This part carries the two rear rotors of a toy quadcopter and turns them by hand through 90°, from level to upright. Datum: the tilt axis, along x, with x 0 at the craft's centre.

- It turns in a boom 13.8 wide, in split bearings of 8.3 bore.
- A rib 2.2 thick hangs in the boom, its edge 4.9 above the axis, to stop the travel.
- Below, a leaf spring 6 wide presses upward with about 6 N. Its ridge has 45° flanks, and its crest is 5.0 below the axis when free.
- Motors 8.5 x 16 at x ±35, each with two 0.6 leads into the boom. Propellers 51.6 across, hub 2 ahead of the motor's face.
- Motor caps: rim 7.1 behind that face; three loops catch 0.8 behind it, at radius 5.7. An arm 2.2 deep lies in the lead channel, flush with the spoke's underside, out to radius 26.45, and keeps the leads in.
- The hull leaves a radius of 32 about each upright rotor. Ahead of the boom, the body's flanks leave 30.8 about each level one.

Each motor thrusts 31 g. Expect falls of 0.85 m on the rim, and water. Moulds have no side actions. 50,000 a year.

Both ducts and the axle are one ABS moulding, so the rotors always turn together and no joint can slip. It is pulled along the rotor axes, without slides.

The rotor axes cross the tilt axis, so thrust has no lever on the detent. The axle is 8, with 0.3 of play. At its middle sits a cam 6.4 wide: a lobe of radius 6.3 between two flats, one for each end of the travel. The leaf's ridge pushes on a flat and turns one of two horns against the rib.

The rings flare to radius 29.7, which would run into the boom, so they are cut to flat pads at x ±7.1, 0.2 clear of it on each side. A knock on the outer rim bends the thick spoke hardest near the axle. It widens from 4.8 at the pod to 6.6 at the ring, and a web inside thickens the ring there by 1.4. The leads run under this spoke and leave the axle beside the cam.

CAD program (CadQuery, mm):

```python
"""Rear duct carrier."""

import math
import cadquery as cq

TRACK = 35  # centre plane to each rotor
TILT_RANGE = 90
MOUTH_AHEAD = 4  # a rear duct's mouth, ahead of the tilt axis
WALL = 1
DRAFT = 0.7
DUCT_BORE, DUCT_WALL, DUCT_DEPTH, DUCT_FLARE_R, DUCT_FLARE_H = 26.45, 1.1, 7.2, 29.7, 3.4
LIP_Z = -0.45  # the mouth is widest here
POD_R, POD_TOP, POD_SEAM, POD_END = 5.4, -2.9, -11, -23.2  # the pod's head is part of the duct; below the seam it is the motor cap
POD_EDGE, POD_EYE = 0.8, 6  # the eye leaves the motor's vents open
POD_PRESS, POD_DRAFT = 0.1, 0.55  # the bore's top is this much under the motor's can
POD_BARB = (0.75, 6.1, -4.8)  # half width, radius, height of its catch: three barbs between the spokes
SPOKE_LINE = [(3.8, -10.6), (14, -10.2), (22, -8.7), (27.1, -7.2)]  # underside: radius, height
THIN_SPOKE, THICK_SPOKE = (1.9, 3.1, 0.5), (4.1, 4.6, 0.9)  # width, depth, top edge
SPOKE_FOOT = (9, 1)  # width, depth: a rear ring is deeper where a thin spoke meets it
CHANNEL_W, CHANNEL_ROOF = 1.4, 1.1  # for the motor's leads, under the thick spoke; the width is at the roof
CHANNEL_LEAN = 2.5  # its sides, where the mould's halves meet
MOTOR_D = 8.5
MOTOR_Z = POD_TOP - WALL  # front face, from the duct's mouth
AXLE_D = 8
PAD_X = 7.1
ROOT_ANGLE, ROOT_T, ROOT_WEB = 85, 1, 1.4  # a rear ring is thickened to each side of the axle
HAUNCH = [(4.6, 4.8, -5.4), (14, 5.2, -4.8), (27, 6.6, -1.8)]  # radius, width, top: a rear thick spoke swells toward the axle
CAM_R, CAM_W, CAM_LIFT, CAM_CORNER, CAM_SLOT = 6.3, 6.4, 0.3, 0.5, 1.3  # one lobe, with a flank for each end of the travel
HORN_R = 6.9
HORN_T = 1.9
HORN_ROOT = (4.1, 2.1)
STOP_T = 2.2
LEAF_T = 0.3
RIDGE_ANGLE = 45
RIDGE_BEND = 1.2


def mirrored(half):
    """A symmetric outline from its right half."""
    return [*half, *[(-x, y) for x, y in reversed(half)]]


def box(x0, y0, x1, y1):
    return [(x0, y0), (x1, y0), (x1, y1), (x0, y1)]


def rise(length, degrees):
    return length * math.tan(math.radians(degrees))


def polar(centre, radius, degrees):
    return (centre[0] + radius * math.cos(math.radians(degrees)), centre[1] + radius * math.sin(math.radians(degrees)))


def arc_middle(start, end, tangent):
    """The middle of an arc that leaves its start along a tangent."""
    dx, dy = end[0] - start[0], end[1] - start[1]
    bulge = math.tan((math.atan2(tangent[1], tangent[0]) - math.atan2(dy, dx)) / 2) / 2
    return ((start[0] + end[0]) / 2 - dy * bulge, (start[1] + end[1]) / 2 + dx * bulge)


def slab(plane, points, half=100, at=(0, 0, 0)):
    """A polygon extruded to both sides of its plane."""
    return cq.Workplane(plane, origin=at).polyline(points).close().extrude(half, both=True)


def block(points, z0, z1, angle):
    """A polygon extruded up from z0 to z1; it narrows on the way by the draft angle."""
    return cq.Workplane("XY", origin=(0, 0, z0)).polyline(points).close().extrude(z1 - z0, taper=angle)


def turned(points, at=(0, 0, 0)):
    """A profile of (radius, height) revolved about the upright through a point."""
    return cq.Workplane("XZ").polyline(points).close().revolve(360, (0, 0, 0), (0, 1, 0)).translate(at)


def post(at, d, z0, z1, angle=DRAFT):
    """A boss, pin or hole of diameter d at z0, which narrows toward z1."""
    return turned([(0, z0), (d / 2, z0), (d / 2 - rise(abs(z1 - z0), angle), z1), (0, z1)], (at[0], at[1], 0))


def spun(part, angle):
    return part.rotate((0, 0, 0), (0, 0, 1), angle)


def spoke(width, depth):
    """A curved spoke from the pod to the ring, toward -x."""
    low = [(-r, z) for r, z in SPOKE_LINE]
    high = [(-r, z + depth) for r, z in reversed(SPOKE_LINE)]
    return (
        cq.Workplane("XZ")
        .moveTo(*low[0])
        .spline(low[1:], includeCurrent=True)
        .lineTo(*high[0])
        .spline(high[1:], includeCurrent=True)
        .close()
        .extrude(width / 2, both=True)
    )


def rounded_spoke(width, depth, edge):
    """A spoke with drafted sides, rounded along one top edge."""
    return (
        spoke(width + 1, depth)
        .intersect(block(box(-40, -width / 2, 0, width / 2), SPOKE_LINE[0][1] - 1, 0, DRAFT))
        .faces("not %PLANE")
        .faces(">Z")
        .edges(">Y")
        .fillet(edge)
    )


def channel(reach):
    """The way for the motor's leads: up a slot in the pod, along the thick spoke and out through the ring."""
    roof = [(-r, z + THICK_SPOKE[1] - CHANNEL_ROOF) for r, z in SPOKE_LINE]
    half, top, foot = CHANNEL_W / 2, roof[-1][1], POD_END - 1
    # the sides lean; they narrow to the highest roof
    sides = slab("YZ", mirrored([(half + rise(top - foot, CHANNEL_LEAN), foot), (half + rise(top, CHANNEL_LEAN), 0)]))
    return slab("XZ", [(-3, roof[0][1]), *roof, (-reach, top), (-reach, foot), (-3, foot)], CHANNEL_W + 2).intersect(sides)


def motor_bore():
    """The can goes in from behind, up to a lip, and is gripped at its head."""
    top = (MOTOR_D - POD_PRESS) / 2
    mouth = top + rise(MOTOR_Z - POD_SEAM, POD_DRAFT)
    return turned([(0, POD_SEAM - 0.1), (mouth + 0.3, POD_SEAM - 0.1), (mouth, POD_SEAM + 0.4), (top, MOTOR_Z), (POD_EYE / 2, MOTOR_Z), (POD_EYE / 2, 0), (0, 0)])


def barb_sides():
    """The leaning sides of a barb."""
    half, _, catch = POD_BARB
    return slab("YZ", mirrored([(half + rise(catch - POD_END, 3), POD_END), (half, catch)]))


def pod():
    """The head of the pod, with three ramped barbs for the cap."""
    _, reach, catch = POD_BARB
    barb = slab("XZ", [(POD_R - 0.7, POD_SEAM + 0.1), (POD_R - 0.2, POD_SEAM + 0.1), (reach, catch - 0.4), (reach, catch + 1), (POD_R - 0.7, catch + 1)], 2).intersect(barb_sides())
    part = post((0, 0), 2 * POD_R, POD_SEAM, POD_TOP).edges(">Z").fillet(POD_EDGE)
    for angle in (0, 120, 240):
        part = part.union(spun(barb, angle))
    return part


def ring():
    inner, outer = DUCT_BORE, DUCT_BORE + DUCT_WALL
    lean = rise(DUCT_DEPTH - DUCT_FLARE_H, 1.5)
    inner_neck, outer_neck = (inner + lean, -DUCT_FLARE_H), (outer + lean, -DUCT_FLARE_H)
    inner_lip, outer_lip = (DUCT_FLARE_R - 0.7, 0), (DUCT_FLARE_R - 0.3, -0.95)
    return (
        cq.Workplane("XZ")
        .moveTo(*inner_neck)
        .threePointArc(arc_middle(inner_neck, inner_lip, (0.03, 1)), inner_lip)
        .threePointArc((DUCT_FLARE_R, LIP_Z), outer_lip)
        .threePointArc(arc_middle(outer_neck, outer_lip, (0.03, 1)), outer_neck)
        .lineTo(outer, -DUCT_DEPTH)
        .lineTo(inner, -DUCT_DEPTH)
        .close()
        .revolve(360, (0, 0, 0), (0, 1, 0))
    )


def ring_middle():
    """A line of (radius, height) within the ring's wall, from its foot to its lip."""
    middle = DUCT_BORE + DUCT_WALL / 2
    return [(middle, 0.3 - DUCT_DEPTH), (middle + 0.1, -DUCT_FLARE_H), (middle + 0.65, -1.7), (DUCT_FLARE_R - 0.8, LIP_Z)]


def duct():
    """Ring, three spokes and the head of the pod."""
    part = ring().union(pod()).union(rounded_spoke(*THICK_SPOKE))
    thin = rounded_spoke(*THIN_SPOKE)
    for angle in (120, 240):
        part = part.union(spun(thin, angle))
    return part.cut(motor_bore())


CARRIER_CHANNEL = TRACK - CAM_W / 2 - 0.3  # a rear lead channel ends beside the cam


def cam():
    """A lobe whose two flanks meet the leaf's ridge, and two horns that meet the stop rib."""
    stop, nose, lean = STOP_T / 2, RIDGE_BEND + LEAF_T, rise(CAM_R + 1, 1)
    flank = (CAM_R - CAM_LIFT + nose) * math.cos(math.radians(RIDGE_ANGLE)) - nose
    horn = [(stop - 0.07, 0), (HORN_ROOT[0], 0), HORN_ROOT, (stop + HORN_T, HORN_R), (stop + 0.03, HORN_R)]
    reach = math.sqrt(CAM_R**2 - flank**2)
    lobe = (
        cq.Workplane("YZ")
        .transformed(rotate=(0, 0, -TILT_RANGE / 2))
        .moveTo(0, -flank)
        .lineTo(reach, -flank)
        .threePointArc((CAM_R, 0), (reach, flank))
        .lineTo(0, flank)
        .close()
        .extrude(CAM_W, both=True)
        .edges("|X")
        .edges(">(0, 1, -1)")
        .fillet(CAM_CORNER)
    )
    return (
        lobe.union(slab("YZ", horn, CAM_W))
        .union(slab("YZ", [(-z, -y) for y, z in horn], CAM_W))
        .intersect(slab("XZ", mirrored([(CAM_W / 2 - lean, -CAM_R - 1), (CAM_W / 2, 0), (CAM_W / 2 - lean, CAM_R + 1)])))
    )


def cam_slot():
    """Cores the axle out under the cam; it lies aft of the axis, clear of the flank on which the leaf bears."""
    spread = rise(CAM_R + 1, DRAFT)
    return block(box(-CAM_W / 2 - 1 - spread, -CAM_SLOT - spread, CAM_W / 2 + 1 + spread, spread), -CAM_R - 1, 0, DRAFT)


def haunch():
    """The thick spoke grows wider and deeper toward the axle, where a knock on the rim bends it most."""
    start, end = HAUNCH[0][0], HAUNCH[-1][0]
    wedges = []
    # each stretch of the sides runs the full length; the wider one counts
    for (r0, w0, _), (r1, w1, _) in zip(HAUNCH, HAUNCH[1:]):
        near, far = [(w0 + (w1 - w0) * (r - r0) / (r1 - r0)) / 2 for r in (start, end)]
        wedges.append(block([(-start, near), (-end, far), (-end, -far), (-start, -near)], POD_SEAM, 0, 1.5))
    side_view = [(0, POD_SEAM), *[(-r, top) for r, _, top in HAUNCH], (-DUCT_FLARE_R, HAUNCH[-1][2]), (-DUCT_FLARE_R, POD_SEAM)]
    return (
        spoke(3 * THICK_SPOKE[0], DUCT_DEPTH + 2)
        .intersect(wedges[0].union(wedges[1]))
        .intersect(slab("XZ", side_view))
    )


def spoke_foot():
    width, depth = SPOKE_FOOT
    inner, outer, foot = DUCT_BORE, DUCT_BORE + DUCT_WALL, -DUCT_DEPTH
    band = turned([(inner + 0.08, foot - depth), (outer - 0.08, foot - depth), (outer - 0.03, foot + 0.1), (inner + 0.03, foot + 0.1)])
    return band.intersect(slab("YZ", mirrored([(width / 2 - 2 * depth, foot - depth - 0.2), (width / 2, foot + 0.2)]), 4, at=(-outer, 0, 0)))


def ring_root():
    """The ring thickens toward the axle; inside, a web spreads the thick spoke into it."""
    outer, line = DUCT_BORE + DUCT_WALL, ring_middle()
    x, y = polar((0, 0), outer - 0.1, 180 - ROOT_ANGLE)
    bow = x + outer + ROOT_T
    radius = (y**2 + bow**2) / (2 * bow)
    crescent = (
        post((radius - outer - ROOT_T, 0), 2 * radius, LIP_Z, -DUCT_DEPTH)
        .intersect(slab("XY", box(-outer - ROOT_T - 1, -outer - 1, x, outer + 1)))
        .cut(turned([(0, -DUCT_DEPTH - 1), (line[0][0], -DUCT_DEPTH - 1), *line[1:], (line[-1][0], 1), (0, 1)]))
    )
    web = block(box(-outer, -DUCT_BORE / 2, ROOT_WEB - DUCT_BORE, DUCT_BORE / 2), -DUCT_DEPTH, -1, 2).intersect(post((0, 0), 2 * outer - 0.6, -DUCT_DEPTH, 0, -5))
    return crescent.union(web)


def at_both_ducts(part):
    """A part of a duct, placed at each end of the axle."""
    right = part.translate((TRACK, 0, MOUTH_AHEAD))
    return right.union(spun(right, 180))


def make_rear_carrier():
    """Both rear ducts on one axle, drawn flat with the axle along x."""
    rear_duct = duct().union(ring_root()).union(haunch())
    for angle in (120, 240):
        rear_duct = rear_duct.union(spun(spoke_foot(), angle))
    carrier = at_both_ducts(rear_duct)
    # the mouths are cut back to pass the boom
    carrier = carrier.cut(slab("XZ", mirrored([(PAD_X + rise(6, 1), -6), (PAD_X, 0), (PAD_X + rise(6, 1), 6)]), 20))
    axle = cq.Workplane("YZ").circle(AXLE_D / 2).extrude(PAD_X + 1.5, both=True)
    return (
        carrier.union(axle)
        .union(cam())
        .cut(at_both_ducts(channel(CARRIER_CHANNEL)))
        .cut(cam_slot())
    )


result = make_rear_carrier()
```
